Sample holders are screwed to this plate, which rides on the moving ring of a fine positioning stage. Datum: centre of the plate's underside, z up, in mm.

Requirements:
- Sit on an aluminium ring, 51 square outside with a 47 x 38 opening. It has M2 threads at x = 0 and ±21.5, y = ±22.5.
- Clear fixed parts that fill the opening up to z = 0, while the plate moves ±0.18 along x.
- Take M1.6 holder screws at x = 0 and ±15, y = ±7.5. A screw that is too long must not reach the delicate parts below.
- Let M2 cap screws, heads 3.8 across, and their key pass at (±15, ±22.5).
- Leave nothing standing above the load face, which is at most 3.7 high.
- Carry 5 N. Trap no air in vacuum at 1e-6 mbar.
- Quantity: 300 a year.

Fixed parts come level with the underside, so the plate has a relief 0.2 mm deep there. At 48 x 39 mm it is slightly larger than the ring's opening, and the plate bears only on the ring.

It is milled from aluminium 6061-T6, which grows with the ring, and then lapped. The thickness is 3.7 mm. That allows M1.6 threads 2.4 mm deep over a floor, which stops a long screw before it reaches the parts below. A 0.6 mm hole in the floor lets air out. Eight more such threads stand near the edges.

The six M2 screws are countersunk, with their heads 0.05 mm below the load face. Shallow grooves in the underside run from these holes, and from the threads over the ring's wide sides, to the plate's edge, because the ring would otherwise seal them. Four plain 4.4 mm holes pass the table screws.

CAD program (CadQuery, mm):

```python
"""Top plate."""

import cadquery as cq

SIZE, HEIGHT, CORNER, EDGE = 52, 15, 0.6, 0.2
FRAME_Z = 6
FRAME_T = 5.3
TOP_Z = FRAME_Z + FRAME_T
TOP_T = HEIGHT - TOP_Z
M1_6, M2, M3 = 1.6, 2, 3
CLEAR = {M1_6: 1.8, M2: 2.2, M3: 3.2}
PITCH = {M1_6: 0.35, M2: 0.4, M3: 0.5}
FLAT_HEAD_H = {M1_6: 0.96, M2: 1.2}
HEAD_SUNK, RECESS_D = 0.05, 4
SINK = {d: d + 2 * (height + HEAD_SUNK) for d, height in FLAT_HEAD_H.items()}
RECESS_DEPTH = (SINK[M2] - RECESS_D) / 2
CBORE_D = 4.4


def four(x, y):
    return [(i * x, j * y) for j in (-1, 1) for i in (-1, 1)]


ROW, SCREW_X, MOUNT_X, EDGE_TAP, GRID = 22.5, 21.5, 15, 11, 15
TOP_SCREWS = [(x, y) for y in (-ROW, ROW) for x in (-SCREW_X, 0, SCREW_X)]
MOUNTS = four(MOUNT_X, ROW)
LOAD_TAPS = ([(x, y) for y in (-GRID / 2, GRID / 2) for x in (-GRID, 0, GRID)]
             + four(EDGE_TAP, ROW) + four(ROW, EDGE_TAP))
SLITS = [((-ROW, -EDGE_TAP), (-GRID, -GRID / 2)), ((-ROW, EDGE_TAP), (-GRID, GRID / 2)),
         ((0, GRID / 2), (EDGE_TAP, ROW)), ((GRID, -GRID / 2), (ROW, -EDGE_TAP))]
TOP_VENTS = [((x, y), (x, y / ROW * (SIZE / 2 + 1))) for x, y in TOP_SCREWS + four(EDGE_TAP, ROW)]
SLIT_R, SLIT_DEPTH = 0.5, 0.2  # shallow grooves, depth
RELIEF_L, RELIEF_W, RELIEF_R, RELIEF_DEPTH = 48, 39, 2.2, 0.2  # clears all inside the ring
TAP_DEPTH, CORE_DEPTH, TAP_VENT = 2.4, 3, 0.6  # a vented floor keeps the load's screws off the flexures


def grooves(lines, z):
    """Round cutters along lines at the height z."""
    return [cq.Solid.makeCylinder(SLIT_R, (cq.Vector(b) - cq.Vector(a)).Length,
                                  cq.Vector(*a, z), cq.Vector(b) - cq.Vector(a))
            for a, b in lines]


relief = cq.Workplane("XY").rect(RELIEF_L, RELIEF_W).extrude(RELIEF_DEPTH).edges("|Z").fillet(RELIEF_R)

plate = (
    cq.Workplane("XY")
    .rect(SIZE, SIZE)
    .extrude(TOP_T)
    .edges("|Z")
    .fillet(CORNER)
    .faces(">Z")
    .edges()
    .chamfer(EDGE)
    .cut(relief)
)

top = cq.Workplane("XY", origin=(0, 0, TOP_T))
sink = cq.Workplane("XY", origin=(0, 0, TOP_T - RECESS_DEPTH))
plate = plate.copyWorkplane(top).pushPoints(TOP_SCREWS).hole(RECESS_D, RECESS_DEPTH)
plate = plate.copyWorkplane(sink).pushPoints(TOP_SCREWS).cskHole(CLEAR[M2], RECESS_D, 90)
plate = plate.copyWorkplane(top).pushPoints(MOUNTS).hole(CBORE_D)
# ISO metric M1.6 for the load
plate = plate.copyWorkplane(top).pushPoints(LOAD_TAPS).hole(M1_6, TAP_DEPTH)
plate = plate.copyWorkplane(top).pushPoints(LOAD_TAPS).cboreHole(TAP_VENT, M1_6 - PITCH[M1_6], CORE_DEPTH)

for groove in grooves(SLITS, TOP_T - SLIT_DEPTH + SLIT_R) + grooves(TOP_VENTS, SLIT_DEPTH - SLIT_R):
    plate = plate.cut(cq.Workplane(obj=groove))

result = plate
```
